The idler passes the rear motor's drive to the large gear on a drone's mast. Its axis is a fixed pin with a ball bearing, 5 mm outside and 2.5 mm wide, without a flange. Heights are from that bearing's upper face.

On one side, 24 mm away, is a plastic gear: 96 teeth, shift −0.3, from 0.15 to 2.65 mm down. Opposite, 7.44 mm away, is a steel pinion: 12 teeth, shift +0.3, from 0.55 mm up to 2.85 mm down. Both are module 0.4 and 20°. The idler must turn at half the pinion's speed.

A 3.1 mm boss comes down onto the bearing's inner ring from a ceiling 0.85 mm up. The bearing's outer ring starts at 3.3 mm diameter.

Each mesh carries 2.5 N at 8,400 rpm, and 8.8 N if the motor stalls. The idler must stay in mesh even if its fit on the bearing loosens. Yearly need: 5.

Half the speed of 12 teeth gives 24, with a shift of +0.3, which suits both centre distances. Brass runs well against the steel pinion and turns and hobs cleanly.

The main risk is that the idler slides down off its bearing. So the 4.99 mm bore doesn't go right through: a lip 0.45 mm thick stays at the top, and the idler hangs by it on the outer ring. The lip's 4.2 mm hole clears the inner ring and the 3.1 mm boss. It leaves 0.4 mm under the ceiling.

The bore is a light press for the bearing, with a chamfer at its mouth; retaining compound keeps the ring from creeping.

The idler is 3.2 mm high, so it covers the full width of the plastic gear. In an idler both tooth forces push the same way, so the bearing carries 5 N in flight and 17.6 N at stall. About 1.9 mm of brass remains between bore and tooth root.

The model, in FreeCAD:

```python
"""Idler, drawn upside down: the lip's outer face is at z = 0, and the bearing's upper face meets the lip at z = 0.45.
It goes in with its lip on top, and hangs by it on the outer ring of its bearing."""

from math import acos, cos, pi, radians, sin, tan
import FreeCAD as App
import Part
from FreeCAD import Vector

MODULE, PRESSURE, BACKLASH, SHIFT = 0.4, 20, 0.05, 0.3
IDLER_TEETH = 24
IDLER_T = 3.2
IDLER_LIP_D = 4.2
IDLER_LIP_T = 0.45
MR52 = dict(bore=2, outer=5, width=2.5, flange=0)
METAL_TIGHT = 0.01
LEAD_IN = 0.3
IDLER_BORE = MR52["outer"] - METAL_TIGHT


def bore(piece, d, at, along, depth):
    """A hole of that depth in the piece being built."""
    return piece.cut(Part.makeCylinder(d / 2, depth, at, along))


def lead_in(piece, d, at, along):
    """The chamfer at the mouth of a hole in the piece being built."""
    return piece.cut(Part.makeCone(d / 2 + LEAD_IN, d / 2 - LEAD_IN, 2 * LEAD_IN, at, along))


def tip_d(teeth, shift):
    return MODULE * (teeth + 2 + 2 * shift)


def toothed(teeth, shift):
    """An involute outline with a tooth on +x."""
    pitch_r, tip_r = MODULE * teeth / 2, tip_d(teeth, shift) / 2
    base_r, root_r = pitch_r * cos(radians(PRESSURE)), tip_r - 2.25 * MODULE
    low_r = max(base_r, root_r)
    mid_r = (low_r + tip_r) / 2

    def involute(r):
        a = acos(base_r / max(r, base_r))
        return tan(a) - a

    def half(r):
        return (pi / 2 + 2 * shift * tan(radians(PRESSURE)) - BACKLASH / MODULE) / teeth + involute(pitch_r) - involute(r)

    def at(r, side, n):
        a = 2 * pi * n / teeth + side * half(r)
        return Vector(r * cos(a), r * sin(a), 0)

    edges = []
    for k in range(teeth):
        if low_r > root_r:
            edges.append(Part.makeLine(at(root_r, -1, k), at(low_r, -1, k)))
        edges.append(Part.Arc(at(low_r, -1, k), at(mid_r, -1, k), at(tip_r, -1, k)).toShape())
        edges.append(Part.Arc(at(tip_r, -1, k), at(tip_r, 0, k), at(tip_r, 1, k)).toShape())
        edges.append(Part.Arc(at(tip_r, 1, k), at(mid_r, 1, k), at(low_r, 1, k)).toShape())
        if low_r > root_r:
            edges.append(Part.makeLine(at(low_r, 1, k), at(root_r, 1, k)))
        edges.append(Part.Arc(at(root_r, 1, k), at(root_r, 0, k + 0.5), at(root_r, -1, k + 1)).toShape())
    return Part.Face(Part.Wire(edges))


idler = toothed(IDLER_TEETH, SHIFT).extrude(Vector(0, 0, IDLER_T))
idler = bore(idler, IDLER_LIP_D, Vector(0, 0, IDLER_T + 1), Vector(0, 0, -1), IDLER_T + 2)
idler = bore(idler, IDLER_BORE, Vector(0, 0, IDLER_T), Vector(0, 0, -1), IDLER_T - IDLER_LIP_T)
idler = lead_in(idler, IDLER_BORE, Vector(0, 0, IDLER_T), Vector(0, 0, -1))

result = idler
Part.show(result)
```
